- Carries two rubber-like buffers that end the swing of a robot's elbow, one for each direction.
- Datum: an M16 thread, 26 deep, in a flat pad on the arm, 209 mm from the elbow axis. The axis is square to the pad; y points away from it.
- Two hardened 12 mm pins stand 20 out of the pad at (±18, −12).
- Buffers: 50 × 50 × 25 thick, each with two M6 screws 26 apart along the elbow axis. Their outer faces must lie in planes through the axis, 17° to each side of y, centred at a radius of 211.
- The lugs that strike them span 2 to 63 mm above the pad.
- The elbow's round housing, 180 in radius, turns beside the block from 15 mm above the pad upward.
- Peak elbow torque: 12,250 N m.
- Needed: 200 a year.

One buffer takes 12,250 / 0.211 = 58 kN. A single M16 shouldn't carry that sideways, so the block slips over both pins in 12.05 mm holes, 22 deep. The line of the blow passes 23 mm beside their midpoint, so without friction the worse pin bears about 53 kN.

A 50 mm square bar of C45 matches the buffers and puts their middle 25 above the pad, within the lugs' height. Its inner side lies 184 from the elbow axis, 4 mm clear of the turning housing. I mill its ends at 17°, so that each buffer is struck squarely. The bar is therefore about 60 long on the side toward the elbow and 91 on the far side.

The blow also tips the block: 58 kN × 25 mm over a lever of 38 mm asks about 38 kN of the M16, which a class 12.9 screw clamps with ease. Its head is sunk 17 mm. Each end has two M6 threads for its buffer, clear of the pin holes.

The model, in build123d:

```python
"""J3 stop block."""

import math
from collections import namedtuple
from build123d import *

def level(z, x=0, y=0):
    """A plane that looks up."""
    return Plane((x, y, z), (1, 0, 0), (0, 0, 1))


def rear(x, y=0, z=0):
    """A plane that looks along +x; y and z are drawn on it."""
    return Plane((x, y, z), (0, 1, 0), (1, 0, 0))


def polar(r, angle, about=(0, 0)):
    return about[0] + r * math.cos(math.radians(angle)), about[1] + r * math.sin(math.radians(angle))


def spots(plane, points):
    return [Plane(plane.from_local_coords(p), plane.x_dir, plane.z_dir) for p in points]


def flipped(planes):
    return [p.reverse() for p in planes]


CUTTER_R = 10
Seat = namedtuple("Seat", "floor d inner height lead fine bored", defaults=[0, False, False])
Back = namedtuple("Back", "floor d inner height")
Groove = namedtuple("Groove", "floor d inner height")
Oval = namedtuple("Oval", "floor circles band height")
Flat = namedtuple("Flat", "floor w h height r", defaults=[CUTTER_R])
Spot = namedtuple("Spot", "floors d height")
Tick = namedtuple("Tick", "floor length")
Holes = namedtuple("Holes", "mouths d depth thread reamed pitch", defaults=[0, False, 0])
PITCH = {3: 0.5, 4: 0.7, 5: 0.8, 6: 1, 8: 1.25, 10: 1.5, 12: 1.75, 16: 2, 20: 2.5}
TAP_DRILL = {3: 2.5, 4: 3.3, 5: 4.2, 6: 5, 8: 6.8, 10: 8.5, 12: 10.2, 16: 14, 20: 17.5}
CLEAR = {3: 3.4, 4: 4.5, 5: 5.5, 6: 6.6, 8: 9, 10: 11, 12: 13.5, 16: 17.5}
TICK = 0.6  # depth of an engraved line


def tapped(mouths, d, thread, tight=False):
    """tight: the drill goes about two pitches past the thread, instead of three."""
    return Holes(mouths, d, thread + math.ceil(2 * PITCH[d] if tight else 3 * PITCH[d]), thread)


def reamed(mouths, d, depth):
    return Holes(mouths, d, depth, reamed=True)


Buffer = namedtuple("Buffer", "length thick pitch")
J3_BUFFER = Buffer(50, 25, 26)
BUFFER_W = 50
BUFFER_SCREW = 6


def buffer_holes(buffer, faces):
    return [p for face in faces for p in spots(face, [(way * buffer.pitch / 2, 0) for way in (-1, 1)])]


J3_BLOCK_HALF = 17
J3_BUFFER_R = 211
J3_BLOCK_BAR = BUFFER_W
J3_BLOCK_R, J3_BLOCK_END = (along + back for along, back in zip(polar(J3_BUFFER_R, J3_BLOCK_HALF), polar(J3_BUFFER.thick, J3_BLOCK_HALF - 90)))
J3_BLOCK_DOWEL = (12, 40)
J3_BLOCK_DOWELS = [(-18, -12), (18, -12)]
J3_BLOCK_PLAY = 0.05  # the block slips over its two dowels
J3_BLOCK_ENDS = [Plane((way * J3_BLOCK_END, 0, J3_BLOCK_BAR / 2), (0, 0, 1), (*polar(1, 90 - way * (90 + J3_BLOCK_HALF)), 0)) for way in (1, -1)]
J3_BLOCK_SEAT = level(J3_BLOCK_BAR - 17)
J3_BLOCK_CUTS = [Spot([J3_BLOCK_SEAT], 26, 17), Holes([J3_BLOCK_SEAT], CLEAR[16], J3_BLOCK_SEAT.origin.Z + 1), tapped(buffer_holes(J3_BUFFER, J3_BLOCK_ENDS), BUFFER_SCREW, 10),
                 reamed(flipped(spots(level(0), J3_BLOCK_DOWELS)), J3_BLOCK_DOWEL[0] + J3_BLOCK_PLAY, J3_BLOCK_DOWEL[1] / 2 + 2)]


def band(circles, inset=0):
    """The face inside a band that runs anticlockwise round circles (x, y, r); a negative r is a hollow."""
    circles = [(Vector(x, y), r - inset) for x, y, r in circles]
    normals = []
    for (a, ra), (b, rb) in zip(circles, circles[1:] + circles[:1]):
        normals.append(math.atan2((b - a).Y, (b - a).X) - math.acos((ra - rb) / (b - a).length))
    on = lambda k, angle: circles[k][0] + Vector(math.cos(angle), math.sin(angle)) * circles[k][1]
    edges = []
    for k, (_, r) in enumerate(circles):
        start, end = normals[k - 1], normals[k]
        turn = (end - start) % math.tau if r > 0 else -((start - end) % math.tau)
        edges += [Edge.make_three_point_arc(on(k, start), on(k, start + turn / 2), on(k, end)), Edge.make_line(on(k, end), on((k + 1) % len(circles), end))]
    return Face(Wire(edges))


def turned(points):
    """A solid of revolution about z through (radius, z) points."""
    return Solid.revolve(Face(Wire.make_polygon([(r, 0, z) for r, z in points])), 360, Axis.Z)


def slab(plane, face, height, edge=0, taper=0, both=False):
    """A face drawn on a plane and raised (or sunk, by a negative height), with its far edges rounded, or those of both ends."""
    with BuildPart() as part:
        extrude(face, amount=abs(height), dir=(0, 0, 1), taper=taper)
        if edge:
            ends = part.faces().filter_by(Plane.XY).sort_by(Axis.Z)
            fillet([e for f in (ends if both else ends[-1:]) for e in f.edges()], edge)
    return plane.location * (part.part.solid() if height > 0 else part.part.solid().mirror(Plane.XY))


def rect(w, h, r=0, x=0, y=0):
    face = Face.make_rect(w, h, Plane((x, y, 0)))
    return face.fillet_2d(r, face.vertices()) if r else face


def polygon(points, r=0):
    face = Face(Wire.make_polygon(points))
    face = face if face.normal_at().Z > 0 else Face(Wire.make_polygon(points[::-1]))
    return face.fillet_2d(r, face.vertices()) if r else face


def drill_size(holes):
    return (holes.d - holes.pitch if holes.pitch else TAP_DRILL[holes.d]) if holes.thread else holes.d


def swept(f):
    """The room that one machining feature takes away."""
    if isinstance(f, Holes):
        r, major = drill_size(f) / 2, f.d / 2
        thread = [(major, -f.thread), (r, -f.thread)] if f.thread else []
        tool = turned([(0, 1), (major, 1), *thread, (r, -f.depth), (0, -f.depth - r / math.tan(math.radians(59)))])
        return [p.location * tool for p in f.mouths]
    if isinstance(f, Spot):
        return [Solid.make_cylinder(f.d / 2, f.height, p) for p in f.floors]
    if isinstance(f, Flat):
        return [f.floor.location * Solid.extrude(rect(f.w, f.h, f.r), (0, 0, f.height))]
    if isinstance(f, Oval):
        return [f.floor.location * Solid.extrude(Face(band(f.circles).outer_wire(), [band(f.circles, f.band).outer_wire()]), (0, 0, f.height))]
    if isinstance(f, Tick):
        return [f.floor.location * slab(rear(-f.length / 2), polygon([(0, -TICK), (2 * TICK, TICK), (-2 * TICK, TICK)]), f.length)]
    r, lead = f.d / 2, getattr(f, "lead", 0)
    mouth = [(r, f.height - lead), (r + lead, f.height), (r + lead, f.height + 0.5)] if lead else [(r, f.height)]
    return [f.floor.location * turned([(f.inner / 2, 0), (r, 0), *mouth, (f.inner / 2, mouth[-1][1])])]


def machine(features):
    """Takes the milled faces and seats, and then the holes, from the part that is being built."""
    for kinds in ((Flat, Oval, Back), (Seat,), (Spot, Tick, Groove), (Holes,)):
        if tools := [tool for f in features if isinstance(f, kinds) for tool in swept(f)]:
            add(tools, mode=Mode.SUBTRACT, clean=kinds == (Holes,))


def j3_block_blank():
    """A square bar with mitred ends."""
    half, slope = J3_BLOCK_BAR / 2, math.tan(math.radians(J3_BLOCK_HALF))
    return slab(level(0), polygon([(way * (J3_BLOCK_END + slope * y), y) for way, y in ((1, -half), (1, half), (-1, half), (-1, -half))]), J3_BLOCK_BAR)


with BuildPart() as block:
    add(j3_block_blank())
    machine(J3_BLOCK_CUTS)

result = block.part
```
